- Task: a sprung feeler that tells a pallet truck when the pallet has reached the heels of the forks.
- Datum: hinge axis, an 8 mm pin.
- Heel face: 22 behind the pin. The plate there has a window 49 wide, from 60 below the pin to 36 above.
- Bracket: its inner face is 16 ahead of the pin and may serve as a stop.
- Pallet: its face spans 46 to 190 below the pin, with a middle block 145 wide.
- Switch: inductive, on the centreline 88 below the pin, its face 21.5 behind it.
- Spring: 13 in diameter, 42 below the pin, pushing rearwards.
- Motion: about 12 degrees. The spring gives 5 to 9 N at the foot.
- A pallet may be driven home with 2.6 kN.
- Indoors, dusty; 200 a year.

The pallet may push with 2.6 kN, far too much for a hinge. So the lower part is a flat 3 mm paddle that lies on the heel face when the pallet is home, and the force passes straight through it. The paddle is 80 wide and reaches 130 below the pin; swinging by 12 degrees, its foot moves 27 mm.

Above it the sheet is folded to a channel 48 wide, which the window guides with 0.5 on each side. Its flanges hold the pin in 8.3 holes. Their top corners meet the bracket at 12 degrees and stop the flap, so no other stop is needed. A seat 15 wide and 1 deep keeps the spring in place.

DC01 folds well at an inside radius of 3 and, being steel, gives the inductive switch its full range. It is laser-cut, the spring's seat is milled in the flat blank, and then it is folded. The pin holes are drilled afterwards so that they line up.

The part in build123d (millimetres):

```python
"""Flap."""

import math
from functools import cache
from build123d import *

HEEL_Y, BACK_T = 452, 10
BACK_Y = HEEL_Y - BACK_T
FLAP_Y = BACK_Y - 12
FLAP_T = 3
FLAP_L = 130
FLAP_SWING = 12
FLAP_HALF, FLAP_PADDLE, FLAP_CHANNEL, FLAP_TAIL = 24, 40, 56, 28  # half widths of its channel and paddle; the channel's reach below and above the pin
FLAP_FACE = HEEL_Y + FLAP_T - FLAP_Y
FLAP_PIN_D = 8
FLAP_SPRING_DROP = 42
FLAP_BRACKET_Y = FLAP_Y - 16
SPRING_D = 13
SPRING_SEAT = 1
X = (1, 0, 0)
Y = (0, 1, 0)
NZ = (0, 0, -1)
STAND = (Align.CENTER, Align.CENTER, Align.MIN)
CUT = Mode.SUBTRACT


def sin(degrees):
    return math.sin(math.radians(degrees))


def cos(degrees):
    return math.cos(math.radians(degrees))


def tan(degrees):
    return math.tan(math.radians(degrees))


def whole(half):
    """A symmetric run of points from its first half."""
    return [*half, *[(-p[0], *p[1:]) for p in half[::-1]]]


def corner(before, at, after, r):
    """Where an arc of radius r enters, crowns and leaves a corner."""
    a, b = (before - at).normalized(), (after - at).normalized()
    half = a.get_angle(b) / 2
    return at + a * (r / tan(half)), at + (a + b).normalized() * (r / sin(half) - r), at + b * (r / tan(half))


def path(points, closed=False):
    """Lines through points; a third number rounds that corner."""
    spots, edges = [Vector(p[0], p[1]) for p in points], []
    turns = [corner(spots[k - 1], s, spots[(k + 1) % len(spots)], p[2]) if len(p) > 2 else (s, None, s) for k, (s, p) in enumerate(zip(spots, points))]
    for k, (start, crown, end) in enumerate(turns):
        if crown is not None:
            edges.append(Edge.make_three_point_arc(start, crown, end))
        if closed or k < len(turns) - 1:
            edges.append(Edge.make_line(end, turns[(k + 1) % len(turns)][0]))
    return Wire(edges)


def outline(points):
    face = Face(path(points, closed=True))
    return face if face.normal_at().Z > 0 else Face(path(points[::-1], closed=True))


def beside(points, gap):
    """The same open run of points, gap further to its left."""
    ways = [(Vector(b[:2]) - Vector(a[:2])).normalized() for a, b in zip(points, points[1:])]
    moved = []
    for p, a, b in zip(points, [ways[0], *ways], [*ways, ways[-1]]):
        shift = Vector(-a.Y - b.Y, a.X + b.X) * (gap / (1 + a.dot(b)))
        moved.append((p[0] + shift.X, p[1] + shift.Y, *(r - math.copysign(1, a.cross(b).Z) * gap for r in p[2:])))
    return moved


def bent(points, t):
    """Section of a bent strip that lies to the left of points."""
    return outline([*points, *beside(points, t)[::-1]])


def facing(at, way, across=None):
    """A place whose z points along way."""
    return Location(Plane(at, across or (Y if abs(Vector(way).normalized().X) > 0.9 else Vector(X) - Vector(way).normalized() * Vector(way).normalized().X), way))


def peg(d, length, places, mode=Mode.ADD):
    with Locations(*places):
        Cylinder(d / 2, length, align=STAND, mode=mode)


def pierce(d, places, reach=8):
    """Holes through a wall at each place."""
    with Locations(*places):
        Cylinder(d / 2, 2 * reach, mode=CUT)


@cache
def make_flap():  # tells that the pallet is home; drawn about its pin, as when pushed in
    tail = (FLAP_Y - FLAP_BRACKET_Y - FLAP_TAIL * sin(FLAP_SWING)) / cos(FLAP_SWING)  # at rest the flanges' top corners stop on the bracket
    neck, shoulder = FLAP_HALF - 2 * FLAP_T - 1, -FLAP_CHANNEL - 8
    with BuildPart() as flap:
        extrude(Pos(0, 0, FLAP_TAIL) * bent(whole([(FLAP_HALF, -tail), (FLAP_HALF, FLAP_FACE, 2 * FLAP_T)]), FLAP_T), FLAP_TAIL + FLAP_CHANNEL, NZ)
        with BuildSketch(Plane.XZ.offset(-FLAP_FACE)):  # paddle
            add(outline(whole([(neck, -FLAP_CHANNEL), (neck, shoulder, 3), (FLAP_PADDLE, shoulder, 8), (FLAP_PADDLE, -FLAP_L, 8)])))
        extrude(amount=FLAP_T)
        pierce(FLAP_PIN_D + 0.3, [facing((0, 0, 0), X)], FLAP_HALF)
        peg(SPRING_D + 2, SPRING_SEAT, [facing((0, FLAP_FACE - FLAP_T, -FLAP_SPRING_DROP), Y)], CUT)
    return flap.part


result = make_flap()
```
